- Joins a robot's vertical arm to its wrist. Datum: middle of the arm's lower end; x points away from the carriage, y to the back, z up.
- Arm: hollow, 40 (x) by 50 (y), cavity 18 x 44, side walls 3 mm.
- Wrist below: 50 x 50, M5 threads on 38 x 38. This part also closes its 40 mm air cylinder and feeds it from an M5 elbow at the back, at up to 7 bar. A 40 x 2 O-ring, in a recess 45 mm wide and 1.55 deep at the cylinder's mouth, seals against this part's underside.
- Belt clamp: stands on this part, with two M5 threads at x -31 and -11, y -33. It pulls up with 1.1 kN.
- Damper on the carriage: 28 mm wide, meets this part from above at x -56.5, y 0, with an estimated 7 kN.
- Load: 240 N, 153 mm in front of the arm's axis.
- 150 a year.

One milled block of 6061, 92 x 70 x 73 mm over all with a body of 50 x 50 x 25 mm, replaces a stack of plates.

A 44 mm spigot enters the arm. Two 6 mm dowels pass through it and both side walls. The load's 37 N m puts about 0.45 kN on each dowel end, or 25 MPa on the 3 mm wall. Two M5 screws draw the spigot to one wall and take out the play. A damper hit tips the joint harder, with 396 N m; that is to be tested.

A 12 mm tongue reaches out to x -67 for damper and belt clamp. At the clamp's screw holes, 25.5 mm from the damper's axis, 7 kN gives 7,000 x 25.5 / 1,236 = 144 MPa, against about 240 at yield.

The arm stands over the wrist's screws, so their heads are sunk 5.5 mm. Underneath, a 4 mm plug centres the block in the cylinder, and a 4.2 mm duct leads the air down through it.

The part in CadQuery (millimetres):

```python
"""Foot block."""

import cadquery as cq

PITCH = {3: 0.5, 4: 0.7, 5: 0.8, 6: 1, 8: 1.25, 10: 1.5, 12: 1.75, 16: 2}
CLEAR = {3: 3.4, 4: 4.5, 5: 5.5, 6: 6.6, 8: 9, 10: 11, 12: 13.5, 16: 17.5}
SINK = {4: 8.2, 5: 9.5, 6: 11, 8: 15}
DOWEL_PRESS = 0.02
LEAD_IN = 0.5


def grid(xs, ys):
    return [(x, y) for x in xs for y in ys]


def pair(middle, spacing):
    return middle - spacing / 2, middle + spacing / 2


BLOCK_TOP = 30
IDLER_W = 36
AXLE_COLLAR = (26, 9)
MOUNT_T = 15
BELT_OUT = MOUNT_T + AXLE_COLLAR[1] + IDLER_W / 2  # from the back of the carriage's plate to the middle of the belt
LANE = 2  # the ball blocks of the arm's rail are let so deep into the carriage's plate
LIFT_RAIL_X = MOUNT_T - LANE + BLOCK_TOP
ARM_D = 40
ARM_W = 50
ARM_WALL = 3
ARM_BOSS = 11
LIFT_BELT_X = BELT_OUT - LIFT_RAIL_X - ARM_D / 2
DRAW_SPACING = 20
DRAW_OUT = 8
DRAW_SCREWS = grid(pair(LIFT_BELT_X, DRAW_SPACING), [-ARM_W / 2 - DRAW_OUT])
TONGUE_X = (-67, 8)
TONGUE_Y = (-45, 12)
TONGUE_T = 12
FOOT_BLOCK_H, SPIGOT_H, SPIGOT_SCREW_ZS, SPIGOT_PLAY = 25, 44, (17, 27), 0.6
SPIGOT_DOWEL_ZS, SPIGOT_DOWEL_D = (7, 37), 6  # through both walls: they carry the load and its moment
SPIGOT_FACE = ARM_W / 2 - ARM_WALL - 0.05  # its screws draw this side to the wall
WRIST_W = 50
WRIST_SCREWS = grid(pair(0, 38), pair(0, 38))
BORE_D = 40
CAP_PILOT = 4
AIR_RELIEF = (34, 1)  # diameter and depth of the recess in the plug's underside, which spreads the air over the piston
UPPER_PORT_Z = -16

half = WRIST_W / 2
core = round(5 - PITCH[5], 1)

block = (
    cq.Workplane("XY", origin=(0, 0, -FOOT_BLOCK_H))
    .box(WRIST_W, WRIST_W, FOOT_BLOCK_H, centered=(True, True, False))
    .edges("|Z")
    .fillet(2)
)

tongue = (
    cq.Workplane("XY")
    .polyline([
        (TONGUE_X[0], TONGUE_Y[1]),
        (TONGUE_X[0], -TONGUE_Y[1]),
        (-40, TONGUE_Y[0]),
        (TONGUE_X[1], TONGUE_Y[0]),
        (half, -half),
        (half, half),
        (-half, half),
        (-half - 8, TONGUE_Y[1]),
    ])
    .close()
    .extrude(-TONGUE_T)
    .edges("|Z and (<X or <Y)")
    .fillet(4)
    .edges("|Z and (>X or >Y)")
    .fillet(2)
    .edges(cq.selectors.NearestToPointSelector((-half - 8, TONGUE_Y[1], -TONGUE_T / 2)))
    .fillet(20)
)

spigot_back = SPIGOT_PLAY + ARM_WALL - ARM_W / 2
spigot = (
    cq.Workplane("XY", origin=(0, (spigot_back + SPIGOT_FACE) / 2, 0))
    .box(ARM_D - 2 * ARM_BOSS - SPIGOT_PLAY, SPIGOT_FACE - spigot_back, SPIGOT_H, centered=(True, True, False))
    .edges("|Z")
    .fillet(3)
)

pilot = cq.Workplane("XY", origin=(0, 0, -FOOT_BLOCK_H)).circle((BORE_D - 0.05) / 2).extrude(-CAP_PILOT)

piece = block.union(tongue).union(spigot).union(pilot)
piece = piece.faces("<Z or >Z").edges().chamfer(LEAD_IN)

# screws from above
piece = (
    piece.copyWorkplane(cq.Workplane("XY"))
    .pushPoints(WRIST_SCREWS)
    .cboreHole(CLEAR[5], SINK[5], 5.5, FOOT_BLOCK_H)
)
piece = piece.copyWorkplane(cq.Workplane("XY")).pushPoints(DRAW_SCREWS).hole(CLEAR[5], TONGUE_T)

# threads and dowels of the spigot
piece = (
    piece.copyWorkplane(cq.Workplane("ZX", origin=(0, SPIGOT_FACE, 0)))
    .pushPoints([(z, 0) for z in SPIGOT_SCREW_ZS])
    .cboreHole(core, 5, 11, 11 + 3 * PITCH[5])  # the core hole goes three pitches further
)
piece = (
    piece.copyWorkplane(cq.Workplane("ZX", origin=(0, ARM_W / 2, 0)))
    .pushPoints([(z, 0) for z in SPIGOT_DOWEL_ZS])
    .hole(SPIGOT_DOWEL_D - DOWEL_PRESS, ARM_W)
)

# air to the piston's top
piece = (
    piece.copyWorkplane(cq.Workplane("YX", origin=(0, 0, -FOOT_BLOCK_H - CAP_PILOT)))
    .pushPoints([(0, 0)])
    .cboreHole(4.2, *AIR_RELIEF, FOOT_BLOCK_H + CAP_PILOT + UPPER_PORT_Z + 3)
)
piece = (
    piece.copyWorkplane(cq.Workplane("ZX", origin=(0, half, 0)))
    .pushPoints([(UPPER_PORT_Z, 0)])
    .cboreHole(4.2, 5, 6, half + 6)
)

result = piece
```
